The welded centre box of a small tracked chassis needs its front end closed, at the place where a dozer blade's cylinder pushes on it.

Measured from the middle of the deck's front edge, at its top face:
- The deck is 8 mm thick, and its front edge is straight for 300 mm.
- The 5 mm floor ends in the same upright plane. Its underside lies 105 mm down, and slopes to 107 mm down at the two ends.
- An 8 mm side wing runs back from each end at 27°.
- A cylinder lug, 24 mm thick, is welded to the outside in the middle, from the deck's top to 96 mm down.
- Its pin lies 76 mm ahead and 40 mm down. It pushes with 131 kN, rearward and 23° upward.
- A 15 mm rib stands inside, in line with the lug, from 8 to 100 mm down.

Outdoor use; 20 a year.

The push should go straight from lug to rib, through the wall and without bending it. The rearward part is 131 × cos 23° = 121 kN. Over the shared area of 15 × 88 mm it makes about 91 MPa on average. The upward part, 131 × sin 23° = 51 kN, acts 76 mm ahead of the rib and adds bending. The rib alone would then see some 370 MPa at its top, over the 355 MPa of S355, so the deck's edge has to help. I count 40 mm of it: the lug's 24 mm, spread by the 8 mm wall on each side. About the middle of rib and deck together the bending is 4.2 kN m, which leaves about 200 MPa of squeeze at the top and 80 MPa of pull at the lug's foot. The seams down there must hold in tension too.

The lug is wider than the rib by 4.5 mm a side, and the wall has to bridge that step, so I take 8 mm S355, which also welds well to its neighbours. It is a plain laser-cut rectangle, 300 × 107 mm. The top is level with the deck, and the straight lower edge reaches the floor's underside at both ends. Some 11 mm remain under the lug for its weld.

There are no openings, because every one would lie near the loaded seams. The seams to lug and deck are ground to vees and welded through; then the wall is painted with the box.

The model, in CadQuery:

```python
"""Front wall. Carries the cylinder lug. Its seams with the lug and the deck are ground to vees and welded through.
Drawn lying flat, from the middle of the deck's front edge at its top face: X runs across, Y up and Z ahead.
DECK_Z and FLOOR_Z are heights above the ground."""

from math import cos, radians, tan
import cadquery as cq

DECK_Z = 417
WALL_T = 5
FRONT_T = 8
WALL_HALF = 150
FLOOR_Z = 312
FLOOR_BEND_X = 145
FLOOR_SLOPE = 23


def floor_z(x, top=False):
    """Height of the sloping floor at x."""
    return FLOOR_Z - (x - FLOOR_BEND_X) * tan(radians(FLOOR_SLOPE)) + top * WALL_T / cos(radians(FLOOR_SLOPE))


height = DECK_Z - floor_z(WALL_HALF)
result = (
    cq.Workplane("XY")
    .center(0, -height / 2)
    .rect(2 * WALL_HALF, height)
    .extrude(FRONT_T)
)
```
